In a 480 V switch, three copper links stay live after the blades open. An electrician then changes fuses beside them. This guard keeps a 12 mm finger off the links and out of the arc chutes behind the contacts.

Datum: the middle link's contact rivet, x toward the chutes; z 0 is the top of the moulded ribs that carry the guard; mm.

- Links: 14 wide, at y 0 and ±48, from x −27 into the chutes. Screw heads reach z −0.9.
- Fixing points: 3.5 mm screws at (0, ±24).
- Chutes: one over each link, 15 wide inside, open at the back from x 40. The lowest steel plate above z 0 ends at x 46.7, with its underside at z 24. Gas must still escape above it.
- Room: y ±93, between the housing's walls.
- Flashes from the arc reach it.
- Yearly need: 3,000.

A flat plate can cover the links, but a 15 mm chute still lets a 12 mm finger in from behind. So the guard is a plate with three tongues that turn up inside the chutes.

Vulcanised fibre, 1.5 mm thick, insulates and stands the arc's flash. It is die cut in one piece, and the tongues are bent hot.

The plate measures 71 × 152 mm. It starts 5 mm behind the links' ends and stops at x 39, just short of the chutes. Each tongue is 13 mm wide, which leaves 1 mm at each side. It rises 20.5 mm, to within about 4 mm of the lowest steel plate, so no finger passes over it. Above that the chute stays open for the gas. The plate's corners are rounded by 1 mm.

The model, in CadQuery:

```python
"""Shield. Covers the links, which stay live when the switch is off; a tongue turns up inside each arc chute and shuts its back to fingers."""

import cadquery as cq

STAB_X = 77
PITCH = 48
PIVOT_X = 186
CHUTE_X = PIVOT_X - 68
PLATE_W = 15
CHEEK_T = 1.5
GUARD_TOP = 42
SHIELD_Z, SHIELD_SCREWS = 23.5, [(0, -PITCH / 2), (0, PITCH / 2)]


def bent_tongue(length, half, t, height):
    """A tongue along x on z = 0, with a flange bent up past its length; inner radius of one thickness."""
    return (
        cq.Workplane("XZ")
        .lineTo(length, 0)
        .tangentArcPoint((length + 2 * t, 2 * t), relative=False)
        .lineTo(length + 2 * t, height)
        .lineTo(length + t, height)
        .lineTo(length + t, 2 * t)
        .tangentArcPoint((length, t), relative=False)
        .lineTo(0, t)
        .close()
        .extrude(half, both=True)
    )


tongue, half = CHUTE_X - STAB_X + 1, PLATE_W / 2 - 1

shield = cq.Workplane("XY").center(3.5, 0).rect(71, 152).extrude(CHEEK_T)
guard = bent_tongue(tongue, half, CHEEK_T, GUARD_TOP + 2 - SHIELD_Z)
for y in (-PITCH, 0, PITCH):
    shield = shield.union(guard.translate((0, y, 0)))

# the plate's corners and the roots of the tongues
shield = shield.edges("|Z").filter(lambda e: e.Center().x < tongue - 1).fillet(1)

screws = cq.Workplane("XY").pushPoints(SHIELD_SCREWS).circle(2).extrude(CHEEK_T)
result = shield.cut(screws)
```
